A bench pump of up to 18 kg stands on two of these, 6,000 a year, each carrying one side of the pump's bracket on two rubber feet. Measured along the rail from the bracket's front edge, the bracket bears from 0 to 74 mm and takes M6 screws with 10 mm heads from below at 15 and 59 mm; M5 foot screws with dome nuts come at −52 and 156 mm, the feet lie 18 mm below the bracket, and the bracket's side is 14 mm outside the line of screws. If the pump is set down on one corner, a single foot takes the whole 177 N, and the shop's deburring trough bends anything longer than 150 times its wall.

I use S235 box tube of 28 × 18 × 1.6 mm, sawn, drilled and painted. Its height fills the 18 mm between feet and bracket, and its width brings it flush with the bracket's side.

The trough decides the wall. At 230 mm the rail is 144 times 1.6 mm; with a 1.5 mm wall it would be 153 times, and would bend.

Strength is ample. One foot pushing 82 mm beyond the bracket gives 177 × 82 = 14,500 N mm, and over a section modulus of about 740 mm³ that is 20 MPa.

The ends are mitred at 45° with the long side down. This opens the tube above each foot screw, so the dome nut can be put in from above. At the bracket screws, an 11 mm hole in the lower wall lets the head in, and a 6.6 mm hole in the upper wall passes the thread. The head then clamps one wall only and doesn't crush the tube.

The model, in build123d:

```python
"""Rail. The origin is the middle of the tube, 52 mm behind the bracket's front edge; x runs to the rear and z up."""

from build123d import *

FOOT_SPAN = 208
RAIL_L, RAIL_W, RAIL_H, RAIL_WALL, RAIL_R, RAIL_X = 230, 28, 18, 1.6, 2, 52
RAIL_SCREWS, ACCESS_D = (15, 59), 11
DOWN = (Align.CENTER, Align.CENTER, Align.MAX)
CUT = Mode.SUBTRACT

with BuildPart() as rail:
    with BuildSketch(Plane.YZ):
        RectangleRounded(RAIL_W, RAIL_H, RAIL_R)
        RectangleRounded(RAIL_W - 2 * RAIL_WALL, RAIL_H - 2 * RAIL_WALL, RAIL_R - RAIL_WALL, mode=CUT)
    extrude(amount=RAIL_L / 2, both=True)
    with BuildSketch(Plane.XZ):
        Trapezoid(RAIL_L, RAIL_H, 45)
    extrude(amount=RAIL_W, both=True, mode=Mode.INTERSECT)
    with GridLocations(FOOT_SPAN, 0, 2, 1):
        Hole(2.75)
    with Locations(*[(x - RAIL_X, 0) for x in RAIL_SCREWS]):
        Hole(3.3)
        Cylinder(ACCESS_D / 2, RAIL_H, align=DOWN, mode=CUT)  # lets the screw's head in

result = rail.part
```
